- Job: joins a robot's elbow joint to its forearm and turns the line by 90°.
- Datum: the point where the two axes cross. Both coupling rims lie 52 mm from it.
- Each neighbour ends in a plate 71.9 mm across that enters 5 mm below the rim and stands 1.5 mm above it. The plates have ten keyholes on a 62 mm circle for M3 × 12 screws with 0.6 mm washers, in two groups of five, 30° apart. They are pushed on and twisted.
- A radial M3 thread in each plate, 2.75 mm below the rim and midway between the groups, faces the outside of the bend.
- An O-ring 50 × 1.5 mm seals each joint inside the keyholes. It lies in the plate's end face, in a groove 49.5 to 53.5 mm across, and needs a flat, unbroken seat 5 mm below the rim.
- The neighbours are 77 mm across at the seams.
- Four wires, a bundle 5.6 mm wide, pass through.
- Peak moment 70 N·m. Dust and splashes.
- 600 a year.

A hollow bend with thick ends is a foundry shape. At 600 a year a sand pattern is enough; a metal die with a curved core would be hard to pay back.

The outside is 77 mm across, flush with the neighbours, and bends at a 44 mm radius. With a 4.5 mm wall a straight tube would see 70,000 × 38.5 / 676,000 = 4 MPa; the tight inside of the bend sees about three times that. Pouring sets the wall.

Behind each rim the casting thickens into a ring with a 46 mm bore. After the 5 mm recess is cut it is 10 mm deep, so the M3 threads, drilled 6.9 mm deep, stay blind and leak nothing. The bores also hold the core's ends, and let the wires through. Their edges stay 1.75 mm inside the O-rings' grooves, so the recess floor is the seat.

The rims carry 2.5 mm of stock. Recess, threads and the radial key hole with its spot face are machined; the rest stays as cast in A356.

The model, in CadQuery:

```python
"""Elbow."""

import math
import cadquery as cq

PITCH = {2: 0.4, 2.5: 0.45, 3: 0.5, 4: 0.7, 5: 0.8, 6: 1, 8: 1.25}
LEAD = 0.4  # lead-in chamfer
RECESS = 5  # of a port
PLATE_PROUD = 1.5  # of a keyhole plate over the port's rim

SEAM_R = 38.5
PLATE_R = 36
BOLT_R = 31
BOLT = (3, 12)
WASHER = (6, 0.6)
BOLT_ANGLES = (30, 60, 90, 120, 150, 210, 240, 270, 300, 330)
KEY_SCREW = (3, 6)  # through the port's rim into the plate; its head seats on the rim
KEY_Z = -2.75
KEY_SPOT = (6, 0.3)  # spot face: across, deep
KEY_HOLE = 3.2
ELBOW_PORT = 52
ELBOW_BEND = 44
ELBOW_WALL = 4.5
ELBOW_RING = (23, 15)  # bore radius and depth of its port rings


def circle_of(r, angles):
    return [(r * math.cos(math.radians(a)), r * math.sin(math.radians(a))) for a in angles]


def thread_depth(d, engaged):
    """Depth of a blind thread for a screw that enters so far."""
    return engaged + 2 * PITCH[d]


def tap_drill_depth(d, depth):
    return depth + 2 * PITCH[d]


def port_cut():
    """What is machined out of every port: centring recess, ten threads, and the key screw's hole and seat."""
    recess = (
        cq.Workplane("XZ")
        .polyline([(0, -RECESS), (PLATE_R, -RECESS), (PLATE_R, -LEAD), (PLATE_R + LEAD, 0), (0, 0)])
        .close()
        .revolve(360, (0, 0), (0, 1))
    )
    d = BOLT[0]
    depth = thread_depth(d, BOLT[1] - RECESS - PLATE_PROUD - WASHER[1])
    spots = circle_of(BOLT_R, BOLT_ANGLES)
    threads = (
        cq.Workplane("XY", origin=(0, 0, -RECESS))
        .pushPoints(spots)
        .circle(d / 2)
        .extrude(-depth)
        .pushPoints(spots)
        .circle((d - PITCH[d]) / 2)
        .extrude(-tap_drill_depth(d, depth))
    )
    key_seat = cq.Workplane("YZ", origin=(SEAM_R - KEY_SPOT[1], 0, KEY_Z))
    key_hole = key_seat.circle(KEY_HOLE / 2).extrude(-KEY_SCREW[1])
    key_spot = key_seat.circle(KEY_SPOT[0] / 2).extrude(KEY_SCREW[0], combine=False)
    return recess.union(threads).union(key_hole).union(key_spot)


# The middle of each port's rim: z out of the port, x toward its key screw
ELBOW_PORTS = (
    cq.Plane(origin=(0, 0, ELBOW_PORT), xDir=(-1, 0, 0), normal=(0, 0, 1)),
    cq.Plane(origin=(ELBOW_PORT, 0, 0), xDir=(0, 0, -1), normal=(1, 0, 0)),
)


def elbow_bend(r):
    return (
        cq.Workplane("XY", origin=(0, 0, ELBOW_BEND))
        .circle(r)
        .revolve(90, (ELBOW_BEND, 0), (ELBOW_BEND, -1))
    )


def elbow_skin():
    straight = ELBOW_PORT - ELBOW_BEND
    return (
        elbow_bend(SEAM_R)
        .union(cq.Workplane("XY", origin=(0, 0, ELBOW_BEND)).circle(SEAM_R).extrude(straight))
        .union(cq.Workplane("YZ", origin=(ELBOW_BEND, 0, 0)).circle(SEAM_R).extrude(straight))
    )


def elbow_room():
    bore, depth = ELBOW_RING
    side = 2 * ELBOW_PORT
    shift = ELBOW_PORT - depth - side
    between_rings = (
        cq.Workplane("XY")
        .box(side, side, side, centered=(False, True, False))
        .translate((shift, 0, shift))
    )
    room = elbow_bend(SEAM_R - ELBOW_WALL).intersect(between_rings)
    for port in ELBOW_PORTS:
        room = room.union(cq.Workplane(port).circle(bore).extrude(-(depth + 1)))
    return room


elbow = elbow_skin().cut(elbow_room())
machined = port_cut().val()
for port in ELBOW_PORTS:
    elbow = elbow.cut(cq.Workplane(obj=machined.moved(cq.Location(port))))

result = elbow
```
